A robot's bumper rides on a 3 mm steel plate that slides 20 mm over washers 5 mm high, and at five points a bush has to hold it down without ever clamping it, and at three of them also guide it sideways. Each bush turns on a shoulder screw standing on the floor plate, which is the datum, with a shoulder of 8 mm diameter and 16 length and a 13 mm head above; the plate's slots are 12.4 mm wide at those three points, and its openings 16 at the other two. At these two a switch lever, between 11 and 15.4 mm above the datum, also bears on the bush's rim; the side load reaches 490 N, the lift about 120 N, and 750 bushes are needed a year, to run dry.

Running dry against steel points to acetal, and a round stepped piece is turned from bar and parted off at its head.

The neck is 12 mm, which leaves 0.4 in the slot. The slot's sides are straight, so it meets the plate's 3 mm edge along a line. With 3190 MPa for acetal (2800 / (1 - 0.35²)), the peak pressure is √(490 × 3190 / (π × 3 × 6)) = 166 MPa. That is well over acetal's yield of about 65 MPa, so the hardest side load presses a flat into the neck. Even if the pressure falls to 65 MPa, the flat is only 490 / (3 × 65) = 2.5 wide and 2.5² / (8 × 6) = 0.13 deep. The neck still guides, with that much more play, but a bush that no longer rolls freely has to be replaced. The bore of 8.2 lets the bush roll on the shoulder as the plate moves.

The heights keep everything free. The neck is 8.6 long: 5 for the washer, 3 for the plate and 0.6 of play. The head adds 6.8, which makes 15.4 and leaves another 0.6 under the screw. The steel shoulder takes the screw's preload, and none of it reaches the plastic.

The head is 24 across, so it laps 5.8 over the plate on each side of a slot, and 4 at the wider openings. Its rim spans 8.6 to 15.4 above the floor plate, the full height of the switch lever. A 0.5 chamfer leads the neck in.

The part in build123d (millimetres):

```python
"""Guide bush, drawn upside down: z = 0 is the top of its head, 15.4 above the floor plate, and the neck's end at z = 15.4 stands on that plate."""

from build123d import *

WASHER_T = 5
BOW_T = 3
GUIDE_D = 12
GUIDE_BORE = 8.2
GUIDE_PIN, GUIDE_PLAY = (8, 16), 1.2  # an ISO 7379 screw's steel shoulder takes its preload, and leaves bush and sliding plate this play
GUIDE_H = WASHER_T + BOW_T + GUIDE_PLAY / 2
GUIDE_HEAD = (24, GUIDE_PIN[1] - GUIDE_H - GUIDE_PLAY / 2)
LOW = (Align.CENTER, Align.CENTER, Align.MIN)


def stepped_sleeve(flange, thick, d, high, bore):
    """A flange on z = 0 under a chamfered pilot."""
    with BuildPart() as sleeve:
        Cylinder(d / 2, high, align=LOW)
        chamfer(sleeve.edges().group_by(Axis.Z)[-1], 0.5)
        Cylinder(flange / 2, thick, align=LOW)
        Cylinder(bore / 2, high, align=LOW, mode=Mode.SUBTRACT)
    return sleeve.part


result = stepped_sleeve(*GUIDE_HEAD, GUIDE_D, GUIDE_H + GUIDE_HEAD[1], GUIDE_BORE)
```
